Please design the link from shoulder to elbow of a palletizing robot. Datum: shoulder axis, which is y; z toward the elbow, x rearward.

Shoulder output: face at y 50, Ø260, twelve M16 on Ø185; its Ø284 case has a Ø325 flange, screw heads to y 2. Elbow output at z 960: face at y 124, Ø172, twelve M12 on Ø140; case Ø192, flange Ø238, heads to y 84. Both bolt up from the +y side, under covers with six M6 on Ø236.

Peak torques are 10,700 and 4,000 N m. Stop sleeves strike from the rear with 62 kN (Ø46: x 96, z -167, y 14 to 40; x 158, z 208, y 104 to 130) and from the front with 48 kN (Ø40, y 100 to 126: x 0, z 1,140; x -125, z 830).

Leads of 20, 10 and 8 mm run protected between the axes. Dusty hall; 200 a year.

Stiffness over 960 mm and hard blows at the stops call for ductile iron, and a closed hollow shape with inner bosses at 200 a year for a cored sand casting.

Walls are 10 mm. The slimmest section is about 201 x 89 mm, with its rounded corners some 230 cm³, so even the full shoulder peak gives only 10,700 / 230 = 47 MPa. The leads run inside and are clamped near both joints.

Both output faces look the same way, so one clamping mills them and keeps the axes parallel. The floors behind them are 30 and 22 mm thick; the elbow's screw heads are sunk 12 mm, clear of the leads. Ø218 mouths on the +y side let the screws in. Four 22 mm ribs in each hub feed the rims as they freeze.

A skirt reaches y 10, 8 mm clear of the shoulder's screw heads. Ears 40 mm thick meet the first and third sleeves. The flanks meet the others, and both are thickened inside. At the rear a plain 10 mm wall, held along both edges, bends under 62 kN to about 62,000 / 10² = 620 MPa, and common ductile irons yield at 250 to 370. So this flank is some 27 mm thick behind the sleeve (62,000 / 27² = 85 MPa), right across from the near wall at y 88 to the far one and from z 168 to 248.

CAD program (build123d, mm):

```python
"""Lower arm."""

import math
from collections import namedtuple
from functools import cache
from build123d import *

LOWER_ARM = 960                          # J2 to J3
WRIST_OUT, WRIST_UP = 1020, 220          # levelling axis from J3, along and across the forearm
LEAN_RANGE, ELBOW_RANGE, OVERRUN = (-85, 40), (35, 165), 3     # lower arm from upright; between the links; on to the stops
FORE_LINE = math.degrees(math.atan2(WRIST_UP, WRIST_OUT))      # from J3 to the levelling axis
DRAFT, STOCK = 1.5, 3                    # sand castings: draft and machining stock
CAST_BEVEL = 1                           # what facing leaves of the bevel round a pad
PITCH = {3: 0.5, 4: 0.7, 5: 0.8, 6: 1, 8: 1.25, 10: 1.5, 12: 1.75, 16: 2, 20: 2.5}
CORE = {3: 2.5, 4: 3.3, 5: 4.2, 6: 5, 8: 6.8, 10: 8.5, 12: 10.2, 16: 14}
CLEAR = {3: 3.4, 4: 4.5, 5: 5.5, 6: 6.6, 8: 9, 10: 11, 12: 13.5, 16: 17.5, 20: 22}
HEAD = {3: 5.5, 4: 7, 5: 8.5, 6: 10, 8: 13, 10: 16, 12: 18, 16: 24}          # ISO 4762
GREASE_THREAD = (10, 1)
ZERO_MARK = (5, 3)                       # a pair across each joint lines up at its zero, to within one turn of the motor
Pin = namedtuple("Pin", "d seat free lever sleeve boss")     # lengths in and out of the socket, and up to the sleeve; across sleeve and boss
SHOULDER_PIN, ELBOW_PIN = Pin(36, 50, 80, 54, 46, 70), Pin(30, 50, 66, 40, 40, 60)
Bolts = namedtuple("Bolts", "pcd count size")
Reducer = namedtuple("Reducer", "flange thick body back nose front out case_bolts out_bolts sleeve ratio")
SHOULDER = Reducer(325, 30, 284, 38, 75, 90, 260, Bolts(304, 24, 12), Bolts(185, 12, 16), 55, 192.75)
ELBOW = Reducer(238, 24, 192, 30, 62, 74, 172, Bolts(217, 12, 10), Bolts(140, 12, 12), 40, 145)
SHOULDER_EAR_ANGLE = -73
BACK_STOP_AT = (208, 158)                # the pin that stops the arm's rear flank: along the arm from J2, and rearward
SHOULDER_MARK = (170, -24)
SHOULDER_SEAT = -40
LUG_SEAT = 38
ARM_PARTING = 136
ARM = [(-158, -160, 158, 88, 192, 7, ARM_PARTING), (160, -152, 138, 88, 190, 7, ARM_PARTING), (310, -132, 129, 88, 182, 7, ARM_PARTING),
       (515, -109, 114, 88, 176, 7, ARM_PARTING), (720, -98, 103, 88, 177, 7, ARM_PARTING), (840, -104, 110, 88, 186, 7, ARM_PARTING),
       (1094, -134, 134, 88, 190, 7, ARM_PARTING)]
ARM_WALL, ARM_SKIRT_Y, ARM_SKIRT_R = 10, 10, 154
SHOULDER_FLOOR, ELBOW_FLOOR, ELBOW_SINK = 30, 22, 12     # under the output screws, whose heads at the elbow are sunk below the trunk
ELBOW_RIM_Y = 87                         # faced, 3 clear of the elbow reducer's screws
HUB_RIM_Y, HUB_RIM_R, HUB_MOUTH = 197, 127, 218
HUB_SCREWS = Bolts(236, 6, 6)
CLAMP = (64, 14, 26)
CLAMP_Y = 146
CLAMP_ZS = (68, LOWER_ARM - 88)
CLAMP_POST, ARM_EARTH_AT = 28, (0, 45)
FEED_RIB, FEED_RIB_ANGLES = (100, 160, 22), range(45, 360, 90)              # in both hubs, they feed the cover's rim as it freezes: ends from the axis, thickness
SHOULDER_EAR, ELBOW_EAR, ELBOW_MARK_R = (120, 204, 40, 14), (106, 196, 40, 100), 160
FLANK_PAD, FLANK_PAD_Y = (80, 56), 130   # inside both flanks: the front one meets the elbow's pin when the arm folds, the rear one the shoulder's when it leans back
ARM_LUG_R, ARM_LUG_ANGLE = 212, -21
ARM_HOLES = [(x, z) for z in (395, 655) for x in (2, 26)]
ARM_PLUG = (8, 8)
ELBOW_SEAT = 50
ELBOW_STOP_R = 180
ELBOW_STOP_ANGLE = 156
PY = (0, 1, 0)
NY = (0, -1, 0)


def far(y, x=0, z=0, turn=0):
    return Plane((x, y, z), (polar(1, turn)[0], 0, polar(1, turn)[1]), (0, 1, 0))


def near(y, x=0, z=0):
    return Plane((x, y, z), (1, 0, 0), (0, -1, 0))


def round_about(radius, angle, y, x=0, z=0):
    """On a hub about y."""
    c, s = polar(1, angle)
    return Plane((x + radius * c, y, z + radius * s), (0, 1, 0), (c, 0, s))


def polar(radius, angle):
    return radius * math.cos(math.radians(angle)), radius * math.sin(math.radians(angle))


def ring(bolts, half=True):
    """The points of a bolt circle, straddling its x axis unless half is False."""
    return [polar(bolts.pcd / 2, (k + half / 2) * 360 / bolts.count) for k in range(bolts.count)]


def spots(at, points):
    return [at.location * Pos(*p) for p in points]


def turned(profile, at=Plane.XY):
    """The solid that a profile of (radius, z) sweeps about the normal of at."""
    return at.location * Solid.revolve(Face(Wire.make_polygon([(r, 0, z) for r, z in profile])), 360, Axis.Z)


def oblong(width, height, corner):
    face = Face.make_rect(width, height)
    return face.fillet_2d(corner, face.vertices())


def stadium(length, d):
    """A slot from the origin along x."""
    r = d / 2
    return Face(Wire([Edge.make_line((0, -r), (length, -r)), Edge.make_three_point_arc((length, -r), (length + r, 0), (length, r)),
                      Edge.make_line((length, r), (0, r)), Edge.make_three_point_arc((0, r), (-r, 0), (0, -r))]))


def boss(at, d, height, edge=0, draft=DRAFT):
    """A round cast boss that rises from at, d across at its top, with draft and a rounded edge."""
    solid = Solid.make_cone(d / 2 + height * math.tan(math.radians(draft)), d / 2, height)
    return at.location * (solid.fillet(edge, [solid.edges().sort_by(Axis.Z)[-1]]) if edge else solid)


def pad(at, size, corner, height, edge=0, draft=DRAFT):
    """The same with a rounded oblong outline, size at its top."""
    grow = height * math.tan(math.radians(draft))
    solid = Solid.make_loft([oblong(size[0] + 2 * g, size[1] + 2 * g, corner + g).outer_wire().moved(Pos(0, 0, z)) for g, z in ((grow, 0), (0, height))], True)
    return at.location * (solid.fillet(edge, solid.edges().group_by(Axis.Z)[-1]) if edge else solid)


def bevelled(solid, toward, stock=STOCK):
    """A pad that is to be faced, with a cast bevel at that end: the cut runs out on it and leaves no square edge."""
    return solid.chamfer(stock + CAST_BEVEL, None, solid.faces().sort_by(Axis((0, 0, 0), toward))[-1].edges())


Seat = namedtuple("Seat", "name at d depth lead above island", defaults=(0, 0, STOCK + 1, 0))
Slot = namedtuple("Slot", "name at length d depth above", defaults=(STOCK + 1,))
Holes = namedtuple("Holes", "name at points d depth kind thread above pitch point", defaults=("drill", 0, 0, 0, 140))
JIG_POINT = 118     # of the twist drills that are used in a jig


def tapped(name, at, points, size, grip, above=0):
    """Blind threads for screws that go in by grip."""
    thread = grip + 2 * PITCH[size]
    return Holes(name, at, points, size, thread + 2 * PITCH[size], "tap", thread, above)


def tapped_through(name, at, points, size, thick, fine=0):
    pitch = fine or PITCH[size]
    return Holes(name, at, points, size, thick + 4 * pitch, "tap", thick + 2.5 * pitch, 0, fine)


def grease_port(name, at, points, thick):
    return tapped_through(name, at, points, GREASE_THREAD[0], thick, GREASE_THREAD[1])


def spot_faced(name, at, points, d, above=STOCK + 1):
    return Holes(name, at, points, d, 0, "spot", 0, above)


def zero_mark(at, point=(0, 0)):
    return Holes("zero mark", at, [point], *ZERO_MARK, above=1, point=JIG_POINT)


def drill_for(f):
    return (f.d - f.pitch if f.pitch else CORE[f.d]) if f.kind == "tap" else round(f.d - (0.2 if f.d <= 13 else 0.5), 1) if f.kind == "ream" else f.d


def cutters(feature):
    """The solids that a machined feature takes away."""
    f = feature
    if isinstance(f, Slot):
        return [f.at.location * Solid.extrude(stadium(f.length, f.d).moved(Pos(0, 0, -f.depth)), (0, 0, f.depth + f.above))]
    r, top = f.d / 2, f.above + 0.01
    if isinstance(f, Seat) and f.island:
        inner = [(f.island / 2, -f.depth), (f.island / 2, -f.lead), (f.island / 2 - f.lead, 0), (f.island / 2 - f.lead, top)]
        return [turned([*inner, (r, top), (r, -f.depth)], f.at)]
    if isinstance(f, Seat):
        wall = [(r, -f.lead), (r + f.lead, 0), (r + f.lead, top)] if f.lead else [(r, top)]
        return [turned([(0, top), (0, -f.depth), (r, -f.depth), *wall], f.at)]
    tip = drill_for(f) / 2
    point = 0 if f.kind == "spot" else tip / math.tan(math.radians(f.point / 2))
    wall = {"tap": [(tip, -f.thread), (r, -f.thread), (r, top)], "ream": [(r, -f.depth), (r, top)], "sink": [(r, r - f.thread / 2), (f.thread / 2, 0), (f.thread / 2, top)]}.get(f.kind, [(r, top)])
    hole = turned([(0, top), (0, -f.depth - point), (tip, -f.depth), *wall])
    return [hole.moved(spot) for spot in spots(f.at, f.points)]


def machined(blank, features):
    with BuildPart(mode=Mode.PRIVATE) as part:
        add(blank)
        for feature in features:
            add(cutters(feature), mode=Mode.SUBTRACT)
    return part.part


def section(x, y0, y1, z0, z1, n, mid, slope):
    """The outline across X at x: y0 to y1 wide at height mid, z0 to z1 high. n: 2 an ellipse, 10 nearly square, (above, below). Both halves lean in from mid by the draft."""
    y, half, edges = (y0 + y1) / 2, (y1 - y0) / 2, []
    for high, power, way in ((z1 - mid, n[0], 1), (z0 - mid, n[1], -1)):
        full, lean = (2 ** (-1 / power) - 0.707) / 0.23, min(slope * abs(high), 0.6 * half)
        a, b = 0.4 + 0.6 * full, 0.785 + 0.215 * full
        quarter = [(u * (half - lean * v), v * high) for u, v in ((1, 0), (1, a), (b, b), (a, 1), (0, 1))]
        edges.append(Edge.make_bezier(*((x, y + way * u, mid + v) for u, v in quarter)))
        edges.append(Edge.make_bezier(*((x, y - way * u, mid + v) for u, v in quarter[::-1])))
    return Wire(edges)


def rounded(row, depth, fullness):
    """Rows that close an end over depth, round in side view; across it, fullness 2 is a dome and 6 nearly a drum."""
    x, y0, y1, z0, z1, n, mid = row
    y, out = (y0 + y1) / 2, []
    for f in (0.12, 0.2, 0.3, 0.4, 0.5, 0.6, 0.7, 0.8, 0.87, 0.93, 0.97, 0.99, 1):
        g = (1 - (1 - f * f) ** (fullness / 2)) ** (1 / fullness)
        out.append((x + depth * (1 - math.sqrt(1 - f * f)), y + (y0 - y) * f, y + (y1 - y) * f, mid + (z0 - mid) * g, mid + (z1 - mid) * g, n, mid))
    return out


def even(rows):
    """Rows at even steps, on curves that pass through the given ones and never overshoot them."""
    flat = [(*r[:5], *(r[5] if isinstance(r[5], tuple) else (r[5], r[5])), r[6]) for r in rows]
    steps = [math.hypot(b[0] - a[0], max(abs(v - u) for u, v in zip(a[1:5], b[1:5]))) for a, b in zip(flat, flat[1:])]
    rates = [[(v - u) / h for u, v in zip(a, b)] for a, b, h in zip(flat, flat[1:], steps)]
    slopes = [rates[0], *([2 * p * q / (p + q) if p * q > 0 else 0 for p, q in zip(a, b)] for a, b in zip(rates, rates[1:])), rates[-1]]
    out, count = [], min(max(round(sum(steps) / 30), 12), 44)
    for i in range(count):
        s, k = i * sum(steps) / (count - 1), 0
        while k < len(steps) - 1 and s > steps[k]:
            s, k = s - steps[k], k + 1
        t, h = s / steps[k], steps[k]
        r = [(1 + 2 * t) * (1 - t) ** 2 * a + t * (1 - t) ** 2 * h * p + t * t * (3 - 2 * t) * b + t * t * (t - 1) * h * q for a, b, p, q in zip(flat[k], flat[k + 1], slopes[k], slopes[k + 1])]
        out.append((*r[:5], (r[5], r[6]), r[7]))
    return out


def lofted(rows, at, wall=0, start=None, end=None, fade=None):
    """A smooth solid along X of the plane at, through rows (x, y0, y1, z0, z1, n, mid). start, end: (depth, fullness) rounds that end. With wall: the room inside.
    fade: between these two x the crease along the parting runs out."""
    if wall:
        slope = lambda k, i: (rows[min(k + 1, len(rows) - 1)][i] - rows[max(k - 1, 0)][i]) / (rows[min(k + 1, len(rows) - 1)][0] - rows[max(k - 1, 0)][0])
        rows = [(r[0], *(r[i] + wall * math.hypot(1, slope(k, i)) * (1 if i % 2 else -1) for i in range(1, 5)), *r[5:]) for k, r in enumerate(rows)]
    for way, how in ((1, start), (-1, end)):
        first, rest = (rows[0], rows[1:]) if way > 0 else (rows[-1], rows[-2::-1])
        first = (first[0] + way * wall, *first[1:])
        rows = ((rounded(first, way * (how[0] - wall), how[1]) if how else [first]) + rest)[::way]
    crease = lambda x: min(max((fade[1] - x) / (fade[1] - fade[0]), 0), 1) if fade else 1
    return Solid.make_loft([at * section(*r, math.tan(math.radians(DRAFT + 0.5)) * crease(r[0])) for r in even(rows)])


FORWARD_STOP_ANGLE = SHOULDER_EAR_ANGLE - LEAN_RANGE[0] + OVERRUN
ARM_LINE = Plane((0, 0, 0), (0, 0, 1), (0, 1, 0))
ARM_ENDS = dict(start=(-ARM[0][0], 6), end=(ARM[-1][0] - LOWER_ARM, 6))
SHOULDER_FACE, ELBOW_FACE = SHOULDER_SEAT + SHOULDER.front, ELBOW_SEAT + ELBOW.front      # where the outputs bear
FOLDED_ANGLE, ELBOW_EAR_ANGLE = (ELBOW_STOP_ANGLE + 90 + FORE_LINE - between - way * OVERRUN for between, way in zip(ELBOW_RANGE, (-1, 1)))
ELBOW_EAR_OUT = (ELBOW_PIN.sleeve + ELBOW_EAR[2]) / 2
CLAMP_FACES, ARM_EARTH_FACE = [far(CLAMP_Y, 0, z) for z in CLAMP_ZS], far(SHOULDER_FACE + SHOULDER_FLOOR, ARM_EARTH_AT[0], -ARM_EARTH_AT[1])
mark_angle = lambda turn, point: turn - math.degrees(math.atan2(point[1], point[0]))


def ear(size, z, turn, out):
    """A lug beside the line that leaves the joint at z at that angle, drafted both ways from the parting."""
    start, end, thick, face = size
    ends = [(face, 0), (ARM_PARTING, ARM_PARTING - face), (ARM_PARTING + 8, ARM_PARTING - face - 24)]
    grown = lambda g: oblong(end - start + 2 * g, thick + 2 * g, 8 + g).outer_wire()
    lug = Solid.make_loft([grown(rise * math.tan(math.radians(1.1))).moved(Pos(0, 0, y)) for y, rise in ends], True)
    rims = lug.edges().group_by(Axis.Z)
    return far(0, 0, z, turn).location * Pos((start + end) / 2, out) * lug.fillet(3, [*rims[0], *rims[-1]])


def ears():
    return [ear(SHOULDER_EAR, 0, SHOULDER_EAR_ANGLE, 0), ear(ELBOW_EAR, LOWER_ARM, ELBOW_EAR_ANGLE, ELBOW_EAR_OUT)]


def feed_rib(z, turn):
    """It stands from wall to wall in the hub at z."""
    start, end, thick = FEED_RIB
    return far(ARM[0][3], 0, z, turn).location * Pos((start + end) / 2, 0) * Solid.extrude(oblong(end - start, thick, 5), (0, 0, HUB_RIM_Y - ARM[0][3]))


@cache
def lower_arm_outside():
    with BuildPart() as arm:
        add(lofted(ARM, ARM_LINE, **ARM_ENDS))
        # Skirt over the shoulder reducer, faired into the near side, and the lug above it
        add(bevelled(boss(near(ARM_PARTING - 10), 2 * ARM_SKIRT_R, ARM_PARTING - 10 - ARM_SKIRT_Y + STOCK, 0, 1.1), NY))
        add(Solid.make_loft([Wire(Edge.make_ellipse(high, wide, Plane(centre, (0, 0, 1), (0, -1, 0)))) for centre, wide, high in (((-8, 102, 125), 116, 172), ((0, 46, 72), 80, 58))]))
        add(pad(Plane(near(100).location * Rot(0, 0, -ARM_LUG_ANGLE) * Pos(0, ARM_LUG_R)), (74, 50), 10, 52, 6, 5))
        add(bevelled(boss(near(ARM_PARTING - 10, 0, LOWER_ARM), ELBOW.body + 44, ARM_PARTING - 10 - ELBOW_RIM_Y + STOCK), NY))
        add(ears())
        for z in (0, LOWER_ARM):
            add(bevelled(boss(far(ARM_PARTING + 10, 0, z), 2 * HUB_RIM_R, HUB_RIM_Y + STOCK - ARM_PARTING - 10), PY))
        # Wells for the two reducers
        add(boss(far(ARM_SKIRT_Y - 4), SHOULDER.body + 8, SHOULDER_FACE - 8 - ARM_SKIRT_Y + 4, 4, 2), mode=Mode.SUBTRACT)
        add(boss(far(SHOULDER_FACE - 9), SHOULDER.out - 8, 9 - STOCK, 0, 10), mode=Mode.SUBTRACT)
        add(boss(far(80, 0, LOWER_ARM), ELBOW.body + 10, ELBOW_FACE - 8 - 80, 3, 2), mode=Mode.SUBTRACT)
        add(boss(far(ELBOW_FACE - 9, 0, LOWER_ARM), ELBOW.out - 8, 9 - STOCK, 0, 10), mode=Mode.SUBTRACT)
    return arm.part


@cache
def lower_arm_room():
    with BuildPart() as room:
        add(lofted(ARM, ARM_LINE, ARM_WALL, **ARM_ENDS))
        add(boss(far(80, 0, LOWER_ARM), ELBOW.body + 36, ELBOW_FACE + ELBOW_FLOOR + 2 - 80, 12), mode=Mode.SUBTRACT)
        add([feed_rib(z, turn) for z in (0, LOWER_ARM) for turn in FEED_RIB_ANGLES], mode=Mode.SUBTRACT)
        add(boss(near(HUB_RIM_Y + STOCK + 1), HUB_MOUTH, HUB_RIM_Y + STOCK - 1 - SHOULDER_FACE - SHOULDER_FLOOR, 0, 0.6))
        add(boss(near(HUB_RIM_Y + STOCK + 1, 0, LOWER_ARM), HUB_MOUTH, 40, 0, 0.6))
        add(boss(far(SHOULDER_FACE, 0, CLAMP_ZS[0]), CLAMP_POST, CLAMP_Y + STOCK - SHOULDER_FACE), mode=Mode.SUBTRACT)
        # The ears run on through the wall, and the front flank is thick behind the elbow's pin
        x, z = polar(ELBOW_STOP_R, FOLDED_ANGLE)
        add([*ears(), pad(near(FLANK_PAD_Y, x + ELBOW_PIN.sleeve / 2, LOWER_ARM + z), (FLANK_PAD[1], FLANK_PAD[0]), 14, FLANK_PAD_Y - ELBOW_RIM_Y)], mode=Mode.SUBTRACT)
        # The rear flank is thick behind the shoulder's pin, from wall to wall like the ribs
        add(far(ARM[0][3], BACK_STOP_AT[1] - SHOULDER_PIN.sleeve / 2, BACK_STOP_AT[0]).location * Solid.extrude(oblong(*FLANK_PAD[::-1], 14), (0, 0, HUB_RIM_Y - ARM[0][3])), mode=Mode.SUBTRACT)
        for z in (0, LOWER_ARM):    # the rims stay thick for their screws
            add(turned([(HUB_MOUTH / 2 + 4, 0), (HUB_MOUTH / 2 + 4, 30), (HUB_RIM_R - 2, 30), (HUB_RIM_R - 2, 0)], far(HUB_RIM_Y - 22, 0, z)), mode=Mode.SUBTRACT)
    return room.part


@cache
def lower_arm_casting():
    return lower_arm_outside() - lower_arm_room()


def lower_arm_features():
    features = [
        Seat("edge of the skirt", near(ARM_SKIRT_Y), 2 * ARM_SKIRT_R + 10),
        Seat("rim toward the elbow reducer", near(ELBOW_RIM_Y, 0, LOWER_ARM), ELBOW.flange + 18),
        tapped_through("clamping holes, near wall", near(ARM[0][3]), ARM_HOLES, ARM_PLUG[0], ARM_WALL + 1)._replace(above=1),
        tapped_through("clamping holes, far wall", far(ARM[2][4]), [(x, -z) for x, z in ARM_HOLES], ARM_PLUG[0], ARM_WALL + 7),
        Seat("post of the trunk clamp", CLAMP_FACES[0], CLAMP_POST + 6),
        Slot("seat of the trunk clamp", far(CLAMP_Y, -CLAMP[0] / 2 + 3, CLAMP_ZS[1]), CLAMP[0] - 6, CLAMP[1] + 3, 0),
        *(tapped("trunk clamp", face, [(0, 0)], 6, 9) for face in CLAMP_FACES),
        Seat("seat of the earth lug", ARM_EARTH_FACE, LUG_SEAT),
        tapped("earth screw", ARM_EARTH_FACE, [(0, 0)], 6, 9),
        zero_mark(round_about(ARM_SKIRT_R, mark_angle(FORWARD_STOP_ANGLE, SHOULDER_MARK), ARM_SKIRT_Y + 8)),
        zero_mark(Plane(far(ELBOW_EAR[3], 0, LOWER_ARM, ELBOW_EAR_ANGLE).location * Pos(ELBOW_MARK_R, ELBOW_EAR_OUT) * Rot(180, 0, 0))),
    ]
    for joint, z, reducer, face, floor, sink in (("shoulder", 0, SHOULDER, SHOULDER_FACE, SHOULDER_FLOOR, 0), ("elbow", LOWER_ARM, ELBOW, ELBOW_FACE, ELBOW_FLOOR, ELBOW_SINK)):
        bolts, rim = reducer.out_bolts, far(HUB_RIM_Y, 0, z)
        features += [
            Seat(f"rim at the {joint}", rim, 2 * HUB_RIM_R + 10),
            tapped(f"hub cover at the {joint}", rim, ring(HUB_SCREWS), 6, 9),
            spot_faced(f"screw seats at the {joint}", far(face + floor - sink, 0, z), ring(bolts), HEAD[bolts.size] + 2, sink + STOCK + 1),
            Seat(f"pilot of the {joint} output", near(face - 8, 0, z), reducer.out, 8, 1, 1),
            Holes(f"output screw holes at the {joint}", near(face, 0, z), ring(bolts), CLEAR[bolts.size], floor - sink + 3),
            grease_port(f"grease outlet at the {joint}", near(face, 0, z), [(0, 0)], floor + 2),     # a drain hose takes the plug's place while greasing
        ]
    return features


@cache
def make_lower_arm():
    return machined(lower_arm_casting(), lower_arm_features())


result = make_lower_arm()
```
